This is the long front member of a folding lap desk's frame, and it carries two legs and the hinges of a tilting top. Take x from mid-length, heights from the lower edge and depths from the outer face. End members 12 mm thick and 38 mm high meet it at right angles, their outer faces at x = ±254, and the closed top rests at height 38. A centre rail, 20 wide and 22 high with 3 mm rounded edges, is centred at x = 0, height 15.5, and its end reaches to depth 6. Legs turn on M6 screws at x = ±221.8, height 16, with their washers starting at depth 12; each screw loads the rail with up to 300 N. Two hinge leaves, 1.5 mm thick, lie on the outer face, centred at x = ±165. Each has four 3 x 10 wood screws at 18 mm pitch, height 27.5. Indoor use; 30,000 a year.

The rail has to hold square corners, two loaded pivots and eight hinge screws. Planed bamboo strip, 508 x 38 x 12 mm with its grain lengthwise, fills the depth up to the leg washers. It is sawn, routed and varnished.

Each corner is a finger joint. Four gaps leave three fingers 5.4 mm high, which give far more glue area than a butt joint and set the corner square without fitting.

The centre rail enters a mortise 6 mm deep, half the thickness, with 0.1 mm added to its width and height for glue. The mortise corners keep the strip's 3 mm radius, so a router cuts them directly.

The pivot holes are 6.1 mm, close on the M6 screw so that the legs do not rock. The mean bearing pressure is 300 N / (6 x 12 mm) = 4.2 MPa.

Hinge screws enter the wood by 8.5 mm. Their 2.1 mm pilots are 9 mm deep and stop 3 mm short of the inner face. They are drilled in a jig, so the hinges need no marking out.

The part in CadQuery (millimetres):

```python
"""Front rail. Its outer face is y = -6, as y = 0 lies at mid-thickness; x and z run as in the brief."""

from math import cos, radians, sin
import cadquery as cq

frame_l = 508
rail_h, rail_t, finger = 38, 12, 5.5
long_gaps = (0, 2, 4, 6)
glue_play, tenon_l = 0.1, 6
gap_w = finger + glue_play
bar_w = 20
bar_r = 3
centre_h = 22
runner_t = finger
runner_z = 21
centre_top = runner_z + runner_t
centre_z = centre_top - centre_h / 2
leg_w = 26
leg_t = 10
splay, bevel_h = 30, 7                          # an open leg leans on a bevel, 7 high, along the end member's lower inner edge
pivot_z = runner_z - leg_t / 2                  # folded, the 10 mm thick crossbar between two legs stops under the drawer's runners, at height 21
pivot_x = frame_l / 2 - rail_t - (leg_w / 2 + (pivot_z - bevel_h) * sin(radians(splay))) / cos(radians(splay))
pivot_hole = 6.1
hinge_x = 165
knuckle_r = 2.5
leaf_hole_y, leaf_pitch = 8, 18
leaf_hole_xs = [i * leaf_pitch for i in (-1.5, -0.5, 0.5, 1.5)]
hinge_z = rail_h - knuckle_r
pilot_d = 2.1
rail_pilot = 9
hinge_screw_xs = [s * hinge_x + x for s in (-1, 1) for x in leaf_hole_xs]
ON_BASE = (True, True, False)


def rail_blank(length, gaps, ends):
    """A rail on edge along x, its inner face toward +y, with box-joint fingers at the given ends."""
    finger_gaps = (
        cq.Workplane("XY")
        .pushPoints([(s * (length - rail_t) / 2, 0, i * finger - glue_play / 2) for s in ends for i in gaps])
        .box(rail_t, rail_t, gap_w, centered=ON_BASE)
    )
    return cq.Workplane("XY").box(length, rail_t, rail_h, centered=ON_BASE).cut(finger_gaps)


def mortise(width, height):
    """Takes the end of a moulded strip, with room for glue."""
    return cq.Sketch().rect(width + glue_play, height + glue_play).vertices().fillet(bar_r)


def long_rail():
    centre_mortise = (                          # mortise for the centre rail
        cq.Workplane("XZ", origin=(0, rail_t / 2, centre_z))
        .placeSketch(mortise(bar_w, centre_h))
        .extrude(tenon_l)
    )
    return (
        rail_blank(frame_l, long_gaps, (-1, 1))
        .cut(centre_mortise)
        .copyWorkplane(cq.Workplane("XZ", origin=(0, -rail_t / 2, 0)))
        .pushPoints([(-pivot_x, pivot_z), (pivot_x, pivot_z)])
        .hole(pivot_hole)
    )


rail = (
    long_rail()
    .copyWorkplane(cq.Workplane("XZ", origin=(0, -rail_t / 2, 0)))
    .pushPoints([(x, hinge_z - leaf_hole_y) for x in hinge_screw_xs])
    .hole(pilot_d, rail_pilot)
)

result = rail
```
